A cement mixer's two wheels sit on one axle, and a pair of these pieces, one to each side, carries the axle from a bracket on the post above it. Heights are from the axle's centreline; distances run outward from the bracket's upright side face.

- Bracket face: 54.5 mm wide, from 248 to 370 mm high. The piece is welded to it.
- A bolt head at a height of 353 mm must stay free, with 13 mm around it.
- A 14 mm bush stands straight out of the face at a height of 293 mm, 28.5 mm long. A bolt head must seat on its free end.
- The axle is a 24 mm tube that runs outward under the bracket. The piece is welded to it, and must end by 294 mm, where a wheel's washer runs.
- The wheel pushes up with 1,000 N, 28 mm beyond that.
- Wet, outdoors; 40,000 a year.

I let the piece slope at 45 degrees, so that with the axle it makes a triangle. The wheel's 1,000 N becomes 1,400 N of thrust along it, about 11 MPa in the narrow end. The wheel's 28 mm overhang adds 28 N·m of bending, which the piece shares with the axle. Even if the piece took it all, that would be some 75 MPa more, under 90 MPa together, and DC01 yields at 140 MPa or above.

It is a tapered channel pressed from 2 mm DC01 steel, open downward. At the top it is 54 mm wide, to use the whole bracket face. At the bottom it narrows to 29 mm, so that its sides straddle the axle and the web rests on top of it. The taper runs on past the web's end, and leaves 24.4 mm between them at the axle's mid-height, for the 24 mm tube. A lower width of 28.4 mm would leave 23.75 mm there, 0.25 mm too little. The sides taper from 36 to 20 mm deep, and both ends are trimmed to stand upright, the lower one just deep enough to cover the axle.

A groove 17 mm wide and 4 mm deep stiffens the web and stops short of both ends. Near the top, a slot of 22.5 × 14.5 mm lets the level bush through the sloping web, so its bolt head seats outside.

The part in OpenSCAD (millimetres):

```openscad
/*
Strut, drawn with its web level; the origin is the middle of the web's upper edge, at the bracket's face.

LEG_BOLT_Z and STRUT_TOP are heights from the ground, 112 mm below the axle's centreline.
STRUT_END and CHANNEL_Y are distances from the post's middle, 27.9 mm behind the bracket's face.
*/

$fn = 96;
eps = 0.01;

POST_W = 50;
LEG_BOLT_Z = [465, 405];
CHANNEL_T = 2.5;
CHANNEL_PLAY = 0.8;
CHANNEL_Y = (POST_W + CHANNEL_PLAY) / 2 + CHANNEL_T;
AXLE_D = 24;
STRUT_T = 2;
STRUT_R = 5;
STRUT_SLOPE = 45;
STRUT_END = 322;
// at the bracket, at the axle; the taper runs on past the web's end, and the sides still clear the tube
STRUT_W = [54, 29];
STRUT_DEPTH = [36, 20];
GROOVE_W = 17;
GROOVE_DEPTH = 4;
GROOVE_ENDS = [36, 30];
BUSH_D = 14;
BUSH_PLAY = 0.5;
WHEEL_R = 112;
STRUT_TOP = WHEEL_R + AXLE_D / 2 + STRUT_T / cos(STRUT_SLOPE) + (STRUT_END - CHANNEL_Y) * tan(STRUT_SLOPE);
STRUT_L = (STRUT_END - CHANNEL_Y) / cos(STRUT_SLOPE);

// Half the strut's width at a distance s from the bracket.
function half(s) = (STRUT_W[0] + (STRUT_W[1] - STRUT_W[0]) * s / STRUT_L) / 2;

// The solid strut: its web lies on z = 0 and runs along -y from the bracket; inset by a thickness, it is the hollow.
module strut_form(inset, past) {
    start = -STRUT_DEPTH[0] - past;
    end = STRUT_L + STRUT_DEPTH[1] + past;
    difference() {
        hull()
            for (s = [start, end])
                translate([0, -s, 0])
                    rotate([90, 0, 0])
                        linear_extrude(eps)
                            section(half(s) - inset, inset, STRUT_DEPTH[0] + past);
        groove(inset);
    }
}

// Cross-section of the strut, with its upper corners rounded.
module section(half_w, inset, depth) {
    r = STRUT_R - inset;
    hull() {
        for (side = [-1, 1])
            translate([side * (half_w - r), -inset - r])
                circle(r);
        translate([-half_w, -depth])
            square([2 * half_w, eps]);
    }
}

// the stiffening groove
module groove(inset) {
    r = (pow(GROOVE_W, 2) / 4 + pow(GROOVE_DEPTH, 2)) / (2 * GROOVE_DEPTH);
    near = GROOVE_ENDS[0] + r;
    far = STRUT_L - GROOVE_ENDS[1] - r;
    groove_r = r + inset;
    translate([0, 0, r - GROOVE_DEPTH])
        rotate([90, 0, 0])
            rotate_extrude()
                intersection() {
                    hull()
                        for (s = [near, far])
                            translate([0, s])
                                circle(groove_r);
                    translate([0, near - groove_r - 1])
                        square([groove_r + 1, far - near + 2 * groove_r + 2]);
                }
}

// The bush passes through the sloping web here.
module strut_slot() {
    wide = BUSH_D + BUSH_PLAY;
    long = wide / sin(STRUT_SLOPE) + STRUT_T / tan(STRUT_SLOPE);
    translate([0, STRUT_T / 2 / tan(STRUT_SLOPE) - (STRUT_TOP - LEG_BOLT_Z[1]) / sin(STRUT_SLOPE), -STRUT_T - eps])
        linear_extrude(STRUT_T + 2 * eps)
            hull()
                for (side = [-1, 1])
                    translate([0, side * (long - wide) / 2])
                        circle(d = wide);
}

// both ends stand upright when it slopes
module ends() {
    rotate([90, 0, 90])
        linear_extrude(2 * STRUT_W[0], center = true)
            polygon([
                [0, 0],
                [-STRUT_L, 0],
                [-STRUT_L - STRUT_DEPTH[1] * tan(STRUT_SLOPE), -STRUT_DEPTH[1]],
                [-STRUT_DEPTH[0] * tan(STRUT_SLOPE), -STRUT_DEPTH[0]]
            ]);
}

module strut() {
    difference() {
        intersection() {
            strut_form(0, 1);
            ends();
        }
        strut_form(STRUT_T, 2);
        strut_slot();
    }
}

strut();
```
